An encoder cover must seal to IP65 on a motor's rear bracket, which reaches about 105 °C. The seal lies in a channel 2.2 mm deep, round a 45 mm disc; the channel's outer wall is 57 mm across the flats, cut back at the corners to 18 mm from both centre lines (root radius 6.8) and round each of eight screws to 21.6 and 11.3 mm (radius 4.6). The cover's lip, 0.95 mm wide, follows that wall and enters the channel by 0.6 mm; 60,000 a year.

The lip leaves 1.6 mm above the channel's floor. A sheet 2 mm thick is squeezed there by 0.4 mm, a fifth, enough to seal without loading the cover much. Fluororubber stands 105 °C for years, where nitrile would harden.

Die cutting from sheet suits a flat ring with such an outline and needs only a simple tool. The outline follows the channel 0.2 mm inside its upper edge, and the 45.4 mm hole clears the disc by the same amount, so the gasket drops in without stretching.

It fills the whole floor and is not cut to a thin band under the lip. Even beside the screw recesses it is still 3.1 mm wide, so it keeps its shape in the hand and cannot roll away from the lip.

The part in FreeCAD (millimetres):

```python
"""Cover gasket."""

import FreeCAD as App
import Part
from FreeCAD import Vector

FRAME = 60
FLAT_W = 39  # a side of the body, between two corner recesses
RECESS_R = 5.3
EDGE_R = 0.6
RIM_INSET = 0.3  # bracket and cover lie this far inside the body's rear outline
TRAY_INSET = 1.2
GASKET_T, GASKET_HOLE_D, GASKET_PLAY = 2, 45.4, 0.2
COVER_FLAT_W, COVER_STEP, COVER_STEP_R = 25, 22.8, 3.4


def pinwheel(x, y):
    return [(x, y), (-y, x), (-x, -y), (y, -x)]


def upright_edges(shape):
    return [e for e in shape.Edges if e.BoundBox.ZLength > 0.01 and len(e.Vertexes) == 2]


def rounded_block(side, height, radius):
    block = Part.makeBox(side, side, height, Vector(-side / 2, -side / 2, 0))
    return block.makeFillet(radius, upright_edges(block))


def stepped_outline(height, inset=0):
    """The cover's section: a square with a recess at each corner, and a further recess over each of the eight screws."""
    half, arm = FRAME / 2 - RIM_INSET - inset, FLAT_W / 2 - RIM_INSET - inset
    flat, step = COVER_FLAT_W / 2 - inset, COVER_STEP - inset
    outline = Part.makeBox(2 * half, 2 * half, height, Vector(-half, -half, 0))
    recess = rounded_block(half, height, RECESS_R + RIM_INSET + inset)
    for x, y in pinwheel(arm + half / 2, arm + half / 2):
        outline = outline.cut(recess.translated(Vector(x, y, 0)))
    recess = rounded_block(half, height, COVER_STEP_R + inset)
    for x, y in pinwheel(step + half / 2, flat + half / 2) + pinwheel(flat + half / 2, step + half / 2):
        outline = outline.cut(recess.translated(Vector(x, y, 0)))
    outline = outline.removeSplitter().Solids[0]

    tips, shoulders = [], []
    for e in upright_edges(outline):
        x, y = abs(e.CenterOfMass.x), abs(e.CenterOfMass.y)
        if max(x, y) > half - 0.01:
            tips.append(e)
        elif min(x, y) > arm:
            shoulders.append(e)
    return outline.makeFillet(EDGE_R, tips + shoulders)


gasket = stepped_outline(GASKET_T, TRAY_INSET + GASKET_PLAY)
gasket = gasket.cut(Part.makeCylinder(GASKET_HOLE_D / 2, GASKET_T))

result = gasket
Part.show(result)
```
